Five leads climb about a metre between two mast rails that stand 60 mm apart, and their weight, some 3 N, must not hang from the plugs. Design a holder that fixes to the flat face of a 3 mm bracket with 3.4 mm holes at ±24.5 mm from the middle. The leads run upright, 8 mm in front of that face: 5 mm thick at -17 and -9 mm, 6 mm at -1 and 8 mm, and 4 mm at 17 mm. They already have plugs on, so they must go in from the side, without tools. Indoor use; 50 pieces a year.

Leads with plugs can't be threaded, so each seat is open at the front. Its mouth is 1.2 mm narrower than the lead: the soft jacket squeezes through and then can't come out at the front. A bore of the lead's own size wouldn't grip it: the lead could slide down, and its weight would still hang from the plugs. So the bores are 0.6 mm smaller than the leads, 4.4, 5.4 and 3.4 mm, and squeeze the jackets over the comb's whole height.

The body is a sintered nylon block, 58 mm wide, which leaves 1 mm to each rail, 13 mm deep and 10 mm high. Between neighbouring bores at least 3.1 mm of nylon remains. Two 2.3 mm pilot holes at ±24.5 mm take thread-forming 2.9 mm screws through the bracket, so no inserts are needed. Printing suits seats of three sizes at 50 a year, as no tool has to be made.

CAD program (CadQuery, mm):

```python
"""Cable comb. The mast's leads snap into it, and hang from it instead of their plugs.

x counts from the middle between the rails, y from the middle of their depth: the bracket's face lies at y = 20, and the mouths open toward -y. z is up.
"""

import cadquery as cq

PILOT = {2.2: 1.8, 2.9: 2.3, 3.9: 3.1}  # for thread-forming screws in nylon
RAIL = 40
RAIL_X = 50
MAST_LEADS, MAST_LEAD_Y = {"logic": (-17, 5), "network": (-9, 5), "arms": (-1, 6), "servos": (8, 6), "stop": (17, 4)}, 12  # x, diameter
LEAD_GRIP = 0.6  # by which a bore is smaller than its lead
COMB_SCREW_X = 24.5


def pair(x, y=0):
    return [(-x, y), (x, y)]


comb = (
    cq.Workplane("XY")
    .box(2 * (RAIL_X - RAIL / 2 - 1), RAIL / 2 - (MAST_LEAD_Y - 5), 10, centered=(True, False, True))
    .translate((0, MAST_LEAD_Y - 5, 0))
)
for x, d in MAST_LEADS.values():
    comb = comb.faces(">Z").workplane(origin=(x, MAST_LEAD_Y, 0)).hole(d - LEAD_GRIP)
    mouth = cq.Workplane("XY").center(x, MAST_LEAD_Y / 2).rect(d - 1.2, MAST_LEAD_Y).extrude(10, both=True)
    comb = comb.cut(mouth)
comb = comb.faces(">Y").workplane(origin=(0, 0, 0)).pushPoints(pair(COMB_SCREW_X)).hole(PILOT[2.9])

result = comb
```
